- What it does: carries a prober's camera on top of a wafer prealigner
- Camera carrier: clamps on a miniature optical dovetail 19 wide with 60° flanks; its jaws reach 6 mm below the rail's top; it needs 60 mm of length to be set along
- Load: 20 N with the carrier anywhere on the rail
- Below: a flat aluminium face with 1/4-20 threads, 25.4 apart and 6.5 deep, in line with the rail
- The carrier slides over the fixing points, so nothing may stand above the top
- Moved and clamped again by hand, in clean air
- Quantity: 150 a year

The carrier fixes the section: 19 wide at the top, with 60° flanks that run in to a neck of 12.65. The flanks end 6.3 below the top, so the jaws have room, and a foot 3.2 high and again 19 wide stands on the face below.

It is milled from 6061, both flanks, top and holes in one set-up, so the flanks are parallel. At 150 a year an extrusion die would not pay.

The rail is 75 long, which gives the 60 asked for and some over. Two socket screws, 25.4 apart, are sunk in 10.5 counterbores. Their heads are 6.35 high on a seat 1.5 thick, so they end 1.65 under the 9.5 top. The counterbores leave only 1.1 of wall beside them in the neck, enough for a 20 N camera.

A shallow relief, 0.5 deep, leaves two narrow lands along the top for the carrier to bear on.

The part in build123d (millimetres):

```python
"""Rail."""

from math import radians, tan
from build123d import *

RAIL_THREAD = 6.35
CLEAR = {2.5: 2.9, 3: 3.4, 4: 4.5, RAIL_THREAD: 6.8}
RAIL_W = 19
RAIL_L = 75
RAIL_H = 9.5
RAIL_PITCH = 25.4
RAIL_FOOT, RAIL_LAND, RAIL_CBORE = 3.2, 0.8, 10.5
RAIL_RELIEF_W, RAIL_RELIEF_DEPTH = 12.7, 0.5
DOVETAIL = 60
RAIL_SEAT = 1.5
RAIL_NECK = RAIL_W - 2 * (RAIL_H - RAIL_LAND - RAIL_FOOT) / tan(radians(DOVETAIL))

half, neck, flank_top = RAIL_W / 2, RAIL_NECK / 2, RAIL_H - RAIL_LAND
with BuildPart() as rail:
    with BuildSketch(Plane.XZ):
        Polygon((0, 0), (half, 0), (half, RAIL_FOOT), (neck, RAIL_FOOT), (half, flank_top), (half, RAIL_H), (0, RAIL_H), align=None)
        mirror(about=Plane.YZ)
        with Locations((0, RAIL_H - RAIL_RELIEF_DEPTH / 2)):
            Trapezoid(RAIL_RELIEF_W, RAIL_RELIEF_DEPTH, 45, rotation=180, mode=Mode.SUBTRACT)
    extrude(amount=RAIL_L / 2, both=True)
    with Locations((0, 0, RAIL_H)), GridLocations(0, RAIL_PITCH, 1, 2):
        CounterBoreHole(CLEAR[RAIL_THREAD] / 2, RAIL_CBORE / 2, RAIL_H - RAIL_SEAT)

result = rail.part
```
